Two 4 x 8 mm steel rollers run upright on either side of a thin wedge in a clamp. They need a carrier that keeps them opposite each other and holds them during assembly. It carries no clamping force.

Datum: wedge axis, at the rollers' line at rest. Roller centres are 5.96 mm apart across the wedge. The wedge's outer face is flat, 1.0 mm from the axis, with a lip 0.25 mm higher at its tip; the inner face tapers by 1.6 degrees and stays within 1.0 mm at the tip end. The wedge is up to 8 mm high and moves 5 mm rearward; the carrier follows by 2.5 mm.

Room: tracks 4.9 mm inboard and 5.0 mm outboard; jaw prongs 10.2 mm apart above and below; a fixed upright 2 mm pin, its rear side 3.0 mm ahead and its axis 2.8 mm inboard; all inside a 13.5 mm cross bore whose axis lies 0.5 mm behind the datum. Greased, 0 to 60 °C. 2,000 a year; one small mould is allowed.

With no clamping force to carry, the cage can be plastic. Acetal slides well and is springy enough for snap pockets. Milling round pockets crossed by a slot would be slow, so the allowed mould goes here. The halves form the pockets, two side cores form the slot, and the outside has 1 degree of draft.

The body is 6 x 10 mm and 8.4 mm across the wedge, with 0.9 mm walls. Each roller has 0.2 mm of play in its pocket and snaps in through a 3.9 mm mouth. The 10 mm height keeps the cage square between the prongs.

The slot is 2.8 mm wide, so the wedge's lip can pass. Two shoes, 0.4 mm high at opposite corners, bring it close to the wedge and, once the tip reaches the rear one early in the stroke, stop the cage from swinging with its inner roller behind; ramps on their inner ends lead the tip past. When the lip draws the outer roller forward, at the end of the return, it can turn the cage a little that way, as the tip is then 0.3 mm short of the rear shoe's full height. The other way the cage can still swing by up to about 6 degrees during the stroke, until the pin squares it at rest. The 1.3 mm corner radii are needed: at full travel, square corners would hit the cross bore.

The model, in FreeCAD:

```python
"""Cage, centred on the datum: x rearward, y upright along the rollers, z outboard across the wedge."""

import FreeCAD as App
import Part
from FreeCAD import Vector
from math import radians, tan

LEAD_ANGLE = 30
LEAD_SLOPE = tan(radians(LEAD_ANGLE))
STRAIGHT_X = 1
ROLLER_D, ROLLER_L = 4, 8  # DIN 5402
CAGE_L, CAGE_WALL, CAGE_R, CAGE_PLAY, DRAFT = 8.4, 0.9, 1.3, 0.2, 1
CAGE_SLOT, CAGE_PITCH, CAGE_MOUTH = 2.8, 5.9, ROLLER_D - 0.1
SHOE_L, SHOE_H = 0.8, CAGE_SLOT / 2 - STRAIGHT_X  # two shoes in the slot ride on the wedge and keep the rollers opposite
CAGE_W, CAGE_H = (size + CAGE_PLAY + 2 * CAGE_WALL for size in (ROLLER_D, ROLLER_L))


def outline(z):
    """Rounded rectangle at height z, drawn in by the draft."""
    radius = CAGE_R - abs(z) * tan(radians(DRAFT))
    x, y = CAGE_W / 2 - CAGE_R, CAGE_H / 2 - CAGE_R
    corners = [(x, y, 0), (-x, y, 90), (-x, -y, 180), (x, -y, 270)]
    arcs = [Part.makeCircle(radius, Vector(cx, cy, z), Vector(0, 0, 1), a, a + 90) for cx, cy, a in corners]
    edges = []
    for arc, following in zip(arcs, arcs[1:] + arcs[:1]):
        side = Part.makeLine(arc.valueAt(arc.LastParameter), following.valueAt(following.FirstParameter))
        edges += [arc, side]
    return Part.Wire(edges)


cage = Part.makeLoft([outline(z) for z in (-CAGE_L / 2, 0, CAGE_L / 2)], True, True)

# a round pocket for each roller, which snaps in through a narrower mouth
depth = ROLLER_L + CAGE_PLAY
cutters = []
for z, mouth_z in ((CAGE_PITCH / 2, CAGE_PITCH / 2), (-CAGE_PITCH / 2, -CAGE_PITCH / 2 - CAGE_L)):
    cutters.append(Part.makeCylinder((ROLLER_D + CAGE_PLAY) / 2, depth, Vector(0, -depth / 2, z), Vector(0, 1, 0)))
    cutters.append(Part.makeBox(CAGE_MOUTH, depth, CAGE_L, Vector(-CAGE_MOUTH / 2, -depth / 2, mouth_z)))

# slot for the wedge, with a shoe at the outer front and the inner rear
shoe_x = CAGE_W / 2 - SHOE_L
half = [
    (shoe_x - SHOE_H / LEAD_SLOPE, -CAGE_SLOT / 2),
    (shoe_x, SHOE_H - CAGE_SLOT / 2),
    (CAGE_L / 2, SHOE_H - CAGE_SLOT / 2),
    (CAGE_L / 2, CAGE_SLOT / 2),
]
points = [Vector(x, -depth / 2, z) for x, z in half + [(-x, -z) for x, z in half]]
slot = Part.Face(Part.makePolygon(points + points[:1]))
cutters.append(slot.extrude(Vector(0, depth, 0)))

result = cage.cut(cutters).removeSplitter()
Part.show(result)
```
